Chassis plate of a 71 kg, 1.5 m tall indoor robot, 300 a year. Weight this low is welcome. Origin at robot centre, y forward, mm.

- Shell around it: inner radius 268.5, flats at x ±248.5 and y −258.5.
- Tyres 165 × 46 at x ±175, axles level with the plate; brakes reach 48 outboard of the tyres' middle, y ±56.
- Axle carriers 32 × 52 at x ±129; their 7 mm motor cables rise at x ±92. Guide rods with 8 mm spigots at (±129, ±45), position critical.
- Casters at radius 247, at 53, 127, 230 and 310°: four M6 each, 20 radial × 48.
- Shell M6: (±236, ±75), (±59, −246).
- Fan, 80 mm, at (0, −190), breathing from below, M4 on a 71.5 square; speaker at (−135, −128), M4 60 apart along y.
- M4: (±86, 130 and 190), (±100, −115 and 42), (±62, −164), (±47, 232).
- Rear fittings: x ±43, forward to y −244.
- Drain tubes, 12 mm: radius 148.5, at 48 and 132°.
- Welded on top: the tower's four 25 mm square posts at (±127, ±78), and the battery tray, x ±84, y −138 to 114.

Two casters may carry all 695 N.

One flat plate can hold every position, so I cut it by laser from S235, have posts and tray welded on, and then drill, tap and ream it from below in one jig. Low weight is wanted, so it is 8 mm thick, about 11 kg. That also gives the M4 screws full threads without nuts.

The outline stays 1 mm inside the shell. Each tyre gets a 58 × 176 opening, 6 mm clear at each side. It runs into a 51 wide, 118 long opening for the brake and an 86 × 56 one for the carrier and its cable, which leaves 2 mm at each end of the carrier.

The rods' spacing decides whether the carriers slide freely, so their seats are reamed 8 H7 only after the welding, whose heat would shift them. Caster and shell screws pass through 6.6 holes. Under the fan, four 10 mm slots at 18 pitch let air in and keep 8 mm webs. The speaker gets seven 8 mm holes, and the drain tubes pass through 14 mm ones.

The part in CadQuery (millimetres):

```python
"""Floor plate."""

import math
import cadquery as cq

SIDES = (1, -1)
CLEAR = {3: 3.4, 4: 4.5, 5: 5.5, 6: 6.6}


def polar(r, angle):
    return r * math.cos(math.radians(angle)), r * math.sin(math.radians(angle))


def corners(x, y, at=(0, 0)):
    return [(at[0] + i * x, at[1] + j * y) for j in SIDES for i in SIDES]


BASE_R, SIDE_X, REAR_Y = 270, 250, 260
SKIN = 1.5
REAR_CREASE, SIDE_CREASE, CREASE_R = 17.5, 24, 2
FLOOR_T, FLOOR_GAP = 8, 2.5  # a thick floor plate steadies the tall tower
POST = 25
DRAINS = [polar(148.5, a) for a in (48, 132)]  # the drain tubes pass here
DRAIN_WAY = 14
SHELL_LUGS = corners(SIDE_X - SKIN - POST / 2, 75) + [(i * 59, SKIN + POST / 2 - REAR_Y) for i in SIDES]  # the rear two take the docking push
WHEEL_D = 165
TYRE_W = 46
WHEEL_X = 175
BRAKE_WAY = (51, 118)  # the opening for the brake and its lever, outward from the tyre's middle
ROD_X = 129
ROD_Y = 45
RODS = corners(ROD_X, ROD_Y)
ROD_SEAT = 8
BOSS_W = 50
CASTER_R, CASTER_ANGLES, CASTER_HOLES = 247, (53, 127, 230, 310), corners(10, 24)  # the front pair stands 3 degrees further ahead, against tipping
CASTERS = [polar(CASTER_R, a) for a in CASTER_ANGLES]
CASTER_BOLTS = [(x + polar(u, a)[0] + polar(v, a + 90)[0], y + polar(u, a)[1] + polar(v, a + 90)[1])
                for (x, y), a in zip(CASTERS, CASTER_ANGLES) for u, v in CASTER_HOLES]
BATTERY = (160, 255, 125)
BATTERY_Y = -17.5
BATTERY_REAR = BATTERY_Y - BATTERY[1] / 2
KEEPER_X = 62
KEEPER_SCREW = 19
STRAP_Y = (-115, 42)
STRAP_HOLE_X = 100
SHELF_Y = 232
SHELF_HOLE_X = 47
FAN_AT = (0, -190)
FAN_HOLES = corners(35.75, 35.75)
INLET_SLOT, INLET_PITCH = 10, 18
SPEAKER_AT, SPEAKER_HOLES = (-135, -128), [(0, j * 30) for j in SIDES]
INVERTER_AT, INVERTER_HOLES = (0, 160), corners(86, 30)


def creases(inset=0.0):
    """Where the rear right arc's tangents meet the rear flat and the side flat."""
    r, x, y = BASE_R - inset, SIDE_X - inset, REAR_Y - inset
    rear, side = math.radians(REAR_CREASE), math.radians(SIDE_CREASE)
    return ((r - y * math.cos(rear)) / math.sin(rear), -y), (x, -(r - x * math.cos(side)) / math.sin(side))


def plate(thickness, inset=0.0):
    """The base from above: a circle with two side flats and a rear flat."""
    r, x, folds = BASE_R - inset, SIDE_X - inset, creases(inset)
    a, b, front = polar(r, REAR_CREASE - 90), polar(r, -SIDE_CREASE), (x, math.sqrt(r * r - x * x))
    flip = lambda p: (-p[0], p[1])
    return (
        cq.Workplane("XY")
        .moveTo(*flip(a))
        .lineTo(*flip(folds[0]))
        .lineTo(*folds[0])
        .lineTo(*a)
        .threePointArc(polar(r, -45), b)
        .lineTo(*folds[1])
        .lineTo(*front)
        .threePointArc((0, r), flip(front))
        .lineTo(*flip(folds[1]))
        .lineTo(*flip(b))
        .threePointArc(flip(polar(r, -45)), flip(a))
        .close()
        .extrude(thickness)
        .edges("|Z")
        .filter(lambda e: any(math.dist((abs(e.Center().x), e.Center().y), c) < 0.01 for c in folds))
        .fillet(CREASE_R + SKIN - inset)
    )


def opening(points, width, height, radius):
    """Rounded rectangular cutters through the floor."""
    return (
        cq.Workplane("XY")
        .pushPoints(points)
        .rect(width, height)
        .extrude(FLOOR_T)
        .edges("|Z")
        .fillet(radius)
    )


def shifted(points, at):
    return [(at[0] + x, at[1] + y) for x, y in points]


STRAP_SCREWS, SHELF_SCREWS = [(i * STRAP_HOLE_X, y) for y in STRAP_Y for i in SIDES], [(i * SHELF_HOLE_X, SHELF_Y) for i in SIDES]
KEEPER_SCREWS = [(i * KEEPER_X, BATTERY_REAR - KEEPER_SCREW) for i in SIDES]
FLOOR_UNIT_SCREWS = shifted(SPEAKER_HOLES, SPEAKER_AT) + shifted(INVERTER_HOLES, INVERTER_AT)
FLOOR_TAPS = {4: shifted(FAN_HOLES, FAN_AT) + FLOOR_UNIT_SCREWS + STRAP_SCREWS + SHELF_SCREWS + KEEPER_SCREWS}

p = (
    plate(FLOOR_T, FLOOR_GAP)
    .cut(opening([(i * WHEEL_X, 0) for i in SIDES], TYRE_W + 12, WHEEL_D + 11, 8))  # wheels
    .cut(opening([(i * (WHEEL_X + BRAKE_WAY[0] / 2), 0) for i in SIDES], *BRAKE_WAY, 5))  # brakes and their levers
    .cut(opening([(i * ROD_X, 0) for i in SIDES], 86, BOSS_W + 6, 5))  # carriers and their cables
    .cut(opening([(0, -REAR_Y)], 90, 46, 5))  # contacts and dock receiver
)

for k in (-1.5, -0.5, 0.5, 1.5):  # air inlet
    length = 2 * round(math.sqrt(37 ** 2 - (INLET_PITCH * k) ** 2))
    p = p.cut(
        cq.Workplane("XY", origin=(FAN_AT[0], FAN_AT[1] + INLET_PITCH * k, 0))
        .slot2D(length, INLET_SLOT)
        .extrude(FLOOR_T)
    )

for points, d in (
    (shifted([(0, 0)] + [polar(16, 60 * k) for k in range(6)], SPEAKER_AT), 8),
    (CASTER_BOLTS + SHELL_LUGS, CLEAR[6]),
    (DRAINS, DRAIN_WAY),
    (RODS, ROD_SEAT),  # H7
    (FLOOR_TAPS[4], 4),  # M4
):
    p = p.cut(cq.Workplane("XY").pushPoints(points).circle(d / 2).extrude(FLOOR_T))

result = p
```
